Behind the visible front of a cabinet drawer stands the box's own front wall. The hand's pull goes through it into the box. Heights are from the box's lower edge.

1. It fits between two side walls 367.1 mm apart, each 13 thick and 107 high.
2. The visible front is 20 mm thick and lies flat against it. No fastening may show outside. The drawer's pull is screwed to that front at the middle, 41 up, on 122 mm centres.
3. The 6 mm bottom panel has its underside at 12.
4. The drawer holds 10 kg of openers and cutlery, so nothing may stand proud inside.

Yearly quantity: 2,000.

The visible front has to be fastened from inside the box. Four countersunk holes for 4 x 25 screws go through this wall from its inner face. The screws reach 12 mm into the 20 mm front, and their heads lie flush, clear of the contents.

They are 280 apart, well outside the pull's own screws, in rows 40 and 85 up. The lower row is practically level with the pull, so a tug goes nearly straight into it; the upper row keeps the front from tilting.

The wall is acacia, 367.1 x 107 x 13. Each end has two 6 mm dowel holes, 19 deep and 32 and 92 up. The long part of each dowel sits here, as the side wall is only 13 thick.

A groove 6 deep and 6.2 wide, 12 up, takes the bottom panel and runs through from end to end.

CAD program (FreeCAD, mm):

```python
"""Front drawer end."""

import FreeCAD as App
import Part
from FreeCAD import Vector

SIDES = -1, 1
FIT, PLAY = 0.2, 0.5  # room in a glued groove; room at the end of a tenon or the edge of a panel
TONGUE_T = 6
GROOVE_W = TONGUE_T + FIT
SCREW_ROOM = 0.5
HOLE_ROOM = 2  # spare depth for a dowel, pin or stem
SMALL_DOWEL = (6, 25, 8)
FRONT_SCREW = (4, 25)
SLIDE_DEEP = 12.7
WIDTH = 1499
OVERHANG = 26
POST_W = 76
LIP = 19
SPAN = WIDTH - 2 * (OVERHANG + POST_W)
BAY = (SPAN - 2 * LIP) / 3
BOX_H = 107
BOX_T = 13
BOTTOM_Z = 12
BOTTOM_IN = 6
BOX_DOWEL_Z, FRONT_SCREW_X, FRONT_SCREW_Z = (32, 92), 140, (40, 85)
SLIDE_ROOM = SLIDE_DEEP + PLAY / 2  # the slides take a box up to 1 under size, never over
BOX_IN = BAY - 2 * (SLIDE_ROOM + BOX_T)


def drawer_wall(length):
    """y = 0 is the inner face, grooved for the bottom."""
    board = Part.makeBox(length, BOX_T, BOX_H, Vector(-length / 2, -BOX_T, 0))
    groove = Part.makeBox(
        length, BOTTOM_IN, GROOVE_W, Vector(-length / 2, -BOTTOM_IN, BOTTOM_Z)
    )
    return board.cut(groove)


def end_dowels(length, dowel):
    """The dowel holes of both ends, as solids to cut away."""
    return [
        Part.makeCylinder(
            dowel[0] / 2,
            dowel[1] + HOLE_ROOM - dowel[2],
            Vector(s * length / 2, -BOX_T / 2, z),
            Vector(-s, 0, 0),
        )
        for s in SIDES
        for z in BOX_DOWEL_Z
    ]


result = drawer_wall(BOX_IN).cut(end_dowels(BOX_IN, SMALL_DOWEL))

for s in SIDES:
    for z in FRONT_SCREW_Z:
        top = Vector(s * FRONT_SCREW_X, 0, z)
        down = Vector(0, -1, 0)
        hole = Part.makeCylinder((FRONT_SCREW[0] + SCREW_ROOM) / 2, BOX_T, top, down)
        # a 90 degree countersink is as deep as its radius
        sink = Part.makeCone(FRONT_SCREW[0], 0, FRONT_SCREW[0], top, down)
        result = result.cut(hole).cut(sink)

Part.show(result)
```
